The drum of a hand winch needs an end wall that keeps the rope on and also anchors the rope's end.

Datum: the drum's axis and the wall's inner face.
- The drum's barrel is 40 mm in diameter and ends at the inner face. A 28 mm stub carries on through the wall. Both are mild steel.
- The rope is 5 mm steel, wound in three layers to 70 mm diameter. It should not be bent tighter than 25 mm radius at the anchor.
- The rope's end is held outside by a clamp plate, 28 x 16 x 4 mm, with two M5 x 14 screws 13 mm apart. The rope runs between them.
- The winch frame's side is 20 mm out from the inner face, and its floor is 77.5 mm from the axis.
- The rope pulls with 4.4 kN; five turns always stay on the drum.
- Wet and salty; 2,000 a year.

The rope has to leave the barrel and reach the outer face without a kink. A round hole would turn it sharply, so it slants through a slot 7 mm wide and 32 mm long, whose centreline passes 23.5 mm from the axis, in line with the first layer. It moves 10.5 mm sideways over 16 mm, which leaves room for 25 mm bends.

Two M5 holes lie beyond the slot, 43 mm down the same line. Five turns at a friction of 0.1 cut the 4.4 kN to about 190 N, so two screws are ample.

The wall is 5 mm thick. Clamp, rope and wall add up to 4 + 5 + 5 = 14 mm, so the screws fill their threads and end flush inside, clear of the rope. Outside, rope, clamp and 3.5 mm heads leave 2.5 mm to the frame.

At 132 mm diameter it covers the clamp's corners and clears the floor. S355 sheet is laser-cut, tapped, welded to the stub on the outer face through a 28.3 mm bore, and zinc-plated.

The model, in CadQuery:

```python
"""Rope flange. The drum's axis is z; the outer face lies at z = 0 and the inner face, toward the barrel, at z = 5."""

import cadquery as cq

DRUM_D = 132
ROPE_FLANGE_T = 5
ROPE_SLOT = 32
STUB_D = 28
ROPE_HOLE_R = 23.5
ROPE_HOLE = 7
CLAMP_AT = (ROPE_HOLE_R, -43)
CLAMP_D = 5
CLAMP_SPAN = 13


def tube(d, wall, length):
    return cq.Workplane("XY").circle(d / 2).circle(d / 2 - wall).extrude(length)


def drum_flange(t):
    return tube(DRUM_D, (DRUM_D - STUB_D) / 2 - 0.15, t)  # welded to the stub on the outer face, clear of the rope


flange = (
    drum_flange(ROPE_FLANGE_T)
    .faces(">Z")
    .workplane(origin=(ROPE_HOLE_R, -ROPE_SLOT / 2, 0))
    .slot2D(ROPE_SLOT, ROPE_HOLE, 90)
    .cutThruAll()
    .faces(">Z")
    .workplane(origin=(*CLAMP_AT, 0))
    .rarray(CLAMP_SPAN, 1, 2, 1)
    .hole(CLAMP_D)
)

result = flange
```
